- Fixes a sheet-steel arm to the side of an aluminium cheek, 20 mm thick. The arm holds the fixed end of a drag chain.
- Datum: the inner face of the arm's upright web (x = 0) and its lower edge (y = 0).
- The arm stands square to the cheek. Its web is 3 mm thick and 80 mm high. A shelf at the bottom runs to x = −28, a lip at the top to x = 27.
- The cheek ends at x = −4.5.
- Two sunk screws in the cheek, 18 mm across, at (60, −42.5) and (60, 102.5), must stay free.
- Load: 50 N down, up to 256 mm from the cheek.
- The arm must come off with a hand tool from its free side. 100 a year, dry hall.

The thin arm needs a stiff flange that can be welded to it and screwed to the cheek. A flat S235 blank does this, laser cut, 60 × 90 × 6 mm, and zinc plated together with the arm after welding.

It runs from x = −4 to 56, so it ends just inside the cheek's edge. From y = −5 to 85 it leaves a 5 mm ledge for the weld above and below the web, and misses both sunk screws.

Two 6.6 mm holes for M6 stand at x = 28, y = 18 and 62, clear of web and lip, where a key reaches them. The load tips the foot about its lower edge with 50 × 256 = 12.8 N m. If the upper screw takes it all, 67 mm up, it pulls with 190 N, which is little for an M6 in aluminium.

The model, in CadQuery:

```python
"""Chain arm foot."""

import cadquery as cq

CLEAR = {4: 4.5, 5: 5.5, 6: 6.6, 8: 9, 10: 11, 12: 13.5}
ARM_H = 80
ARM_FOOT, ARM_FOOT_T, ARM_FOOT_AT, ARM_HOLES = (60, 90, 2), 6, (26, ARM_H / 2), [(28, 18), (28, 62)]

length, width, corner_r = ARM_FOOT

foot = (
    cq.Workplane("XY")
    .center(*ARM_FOOT_AT)
    .rect(length, width)
    .extrude(ARM_FOOT_T)
    .edges("|Z")
    .fillet(corner_r)
    .faces(">Z")
    .workplane(origin=(0, 0, 0))
    .pushPoints(ARM_HOLES)
    .hole(CLEAR[6])
)

result = foot
```
